The front of a robot's head, which nods 15° each way under a clear dome. All sizes in mm from the middle of the nod axis: X forward, Y left, Z up.

- Carrier plate: 4 thick, centred on X 0, with 3.3 holes at Y ±55, Z 18 and Y 0, Z 42. 2.9 tapping screws come through it from behind and reach 9 beyond.
- Back of the head: meets the face at X 0. Outline Y ±102, Z −62 to 64, wall 2.
- Eyes: two smoked ovals, 30 × 15 × 3, at X 53.6, Y ±23, Z 12.
- Camera behind the left eye: 26 × 26 board, holes 21 × 21, barrel 8 across and 10.5 long.
- Neck: a 31 mm post comes up from below.
- Dome: inner radius 124, centred at X 6, Z −20.

The nod servo gives 0.3 N m, so save weight. Indoor use, 50 heads a year.

The face holds a camera, two eyes and three screws in a light curved skin. At 50 a year, PA12 printed from powder gives all of that in one piece, with 2 mm walls, ready for paint.

Three 8 mm bosses run back to the carrier plate, each with a 2.3 mm pilot hole 11 mm deep. A lip reaches 3 mm behind the joint and sits 0.5 mm inside the back's wall, so the two halves line up and the seam shows no light.

Each eye lies in a 3 mm pocket with 0.2 mm of glue room around it and a floor behind. The eye is flat and the skin curves away from it, so at the top the pocket is only about 1.6 mm deep and the eye stands about 1.4 mm proud. Behind the left one, four bosses hold the camera board 14 mm below the eye's front. The barrel then ends 0.5 mm behind the eye, in an 8.6 mm hole.

The chin is open by 42 mm across and 76 mm fore and aft, shared with the back: 39 mm behind the nod axis and 37 mm ahead of it, where the chin rises past the top of the cut. At 15° the post moves about 17 mm there, so it needs about 33 mm each way.

The model, in CadQuery:

```python
"""Face."""

import math
import cadquery as cq

BOND = 0.2
HEAD_WALL = 2
HEAD = [(-68, 101, -61, 63), (0, 102, -62, 64), (56, 101, -61, 63)]  # x, half width, bottom, top
HEAD_POWER = 2.4
HEAD_ENDS = (58, 50)
EYE_AT, EYE_LOOK, EYE_SIZE, EYE_T = (53.6, 23, 12), (1, 0.11, 0.13), (30, 15), 3
HEAD_SCREWS, CARRIER_T = [(-55, 18), (55, 18), (0, 42)], 4
CAMERA_HOLES, CAMERA_DEPTH = 21, 14
YOKE_D = 31

EYES = [
    cq.Plane(
        origin=(EYE_AT[0], s * EYE_AT[1], EYE_AT[2]),
        xDir=(-EYE_LOOK[2], 0, EYE_LOOK[0]),
        normal=(EYE_LOOK[0], s * EYE_LOOK[1], EYE_LOOK[2]),
    )
    for s in (-1, 1)
]


def section(x, half, z0, z1):
    """The outline across X at x: half wide to each side at height 0, z0 to z1 high. HEAD_POWER: 2 an ellipse, 3 full, 6 nearly square."""
    edges = []
    turns = [k * math.pi / 400 for k in range(401)]
    rise = [math.sin(t) ** (2 / HEAD_POWER) if 0 < k < 400 else 0 for k, t in enumerate(turns)]
    for high in (z1, z0):
        fine = [
            cq.Vector(x, half * math.copysign(abs(math.cos(t)) ** (2 / HEAD_POWER), math.cos(t)), high * r)
            for t, r in zip(turns, rise)
        ]
        run = [0]
        for a, b in zip(fine, fine[1:]):
            run.append(run[-1] + (b - a).Length)
        points = [fine[0]]
        for k in range(1, 12):
            s = run[-1] * k / 12
            i = max(j for j, length in enumerate(run) if length <= s)
            points.append(fine[i] + (fine[i + 1] - fine[i]) * ((s - run[i]) / (run[i + 1] - run[i])))
        points.append(fine[-1])
        ways = [cq.Vector(0, 0, way * high).normalized() * (run[-1] / 12) for way in (1, -1)]
        edges.append(cq.Edge.makeSpline(points, ways, parameters=list(range(13)), scale=False))
    return cq.Wire.assembleEdges(edges)


def rounded(x, sizes, depth):
    """Rows that close the end at x over depth with a dome."""
    return [
        (x + depth * (1 - math.sqrt(1 - f * f)), *(v * f for v in sizes))
        for f in (0.12, 0.2, 0.3, 0.4, 0.5, 0.6, 0.7, 0.8, 0.87, 0.93, 0.97, 0.99, 1)
    ]


def even(rows):
    """Rows at even steps, on curves that pass through the given ones and never overshoot them: a loft through uneven sections bulges."""
    steps = [math.hypot(b[0] - a[0], max(abs(v - u) for u, v in zip(a[1:], b[1:]))) for a, b in zip(rows, rows[1:])]
    rates = [[(v - u) / h for u, v in zip(a, b)] for a, b, h in zip(rows, rows[1:], steps)]
    slopes = [
        rates[0],
        *([2 * p * q / (p + q) if p * q > 0 else 0 for p, q in zip(a, b)] for a, b in zip(rates, rates[1:])),
        rates[-1],
    ]
    out, count = [], min(max(round(sum(steps) / 15), 20), 40)
    for i in range(count):
        s, k = i * sum(steps) / (count - 1), 0
        while k < len(steps) - 1 and s > steps[k]:
            s, k = s - steps[k], k + 1
        t, h = s / steps[k], steps[k]
        out.append([
            (1 + 2 * t) * (1 - t) ** 2 * a + t * (1 - t) ** 2 * h * p + t * t * (3 - 2 * t) * b + t * t * (t - 1) * h * q
            for a, b, p, q in zip(rows[k], rows[k + 1], slopes[k], slopes[k + 1])
        ])
    return out


def skull(wall=0.0):
    """The smooth solid of the head along X. With wall: the room inside."""
    rows = []
    for k, r in enumerate(HEAD):
        a, b = HEAD[max(k - 1, 0)], HEAD[min(k + 1, len(HEAD) - 1)]
        sizes = [
            v - math.copysign(wall * math.hypot(1, (q - p) / (b[0] - a[0])), v)
            for v, p, q in zip(r[1:], a[1:], b[1:])
        ]
        rows.append((r[0], *sizes))
    first, *middle, last = rows
    start = rounded(first[0] + wall, first[1:], HEAD_ENDS[0] - wall)
    end = rounded(last[0] - wall, last[1:], wall - HEAD_ENDS[1])
    rows = even(start + middle + end[::-1])
    return cq.Workplane(obj=cq.Solid.makeLoft([section(*r) for r in rows]))


def head_half():
    """Face of the head, with three bosses that clamp the carrier."""
    bosses = cq.Workplane("YZ", origin=(CARRIER_T / 2, 0, 0)).pushPoints(HEAD_SCREWS).circle(4).extrude(80)
    for eye in EYES:
        bosses = bosses.union(
            cq.Workplane(eye).workplane(offset=-EYE_T - 2).rect(EYE_SIZE[0] + 6, EYE_SIZE[1] + 6).extrude(8)
        )
    bosses = bosses.union(
        cq.Workplane(EYES[1])
        .workplane(offset=-CAMERA_DEPTH)
        .rarray(CAMERA_HOLES, CAMERA_HOLES, 2, 2)
        .circle(2.8)
        .extrude(CAMERA_DEPTH)
    )
    back = cq.Workplane("YZ", origin=(0.1, 0, 0)).rect(300, 300).extrude(-100)
    return skull().cut(skull(HEAD_WALL)).union(bosses.intersect(skull(HEAD_WALL / 2))).cut(back)


def ring(x, inset, length):
    _, half, z0, z1 = HEAD[1]
    outline = section(x, half - inset, z0 + inset, z1 - inset)
    return cq.Workplane(obj=cq.Solid.extrudeLinear(outline, [], cq.Vector(length, 0, 0)))


screws = cq.Workplane("YZ", origin=(CARRIER_T / 2, 0, 0)).pushPoints(HEAD_SCREWS)
neck_slot = cq.Workplane("XY", origin=(0, 0, -45)).slot2D(36 + YOKE_D + 11, YOKE_D + 11).extrude(-30)

face = (
    head_half()
    .union(ring(0.1, 1, 4))  # lip that the back of the head laps over
    .union(ring(-3, HEAD_WALL + 0.5, 4))
    .cut(ring(-3, 4, 8))
    .union(screws.circle(4).extrude(8))
    .cut(screws.circle(2.3 / 2).extrude(11))
    .cut(neck_slot)
)
for eye in EYES:
    face = face.cut(
        cq.Workplane(eye)
        .workplane(offset=-EYE_T)
        .ellipse(EYE_SIZE[0] / 2 + BOND, EYE_SIZE[1] / 2 + BOND)
        .extrude(8)
    )

# the camera looks through the left eye
camera = cq.Workplane(EYES[1]).workplane(offset=-CAMERA_DEPTH)
face = face.cut(camera.circle(8.6 / 2).extrude(CAMERA_DEPTH))
face = face.cut(camera.rarray(CAMERA_HOLES, CAMERA_HOLES, 2, 2).circle(1.7 / 2).extrude(6.5))

result = face
```
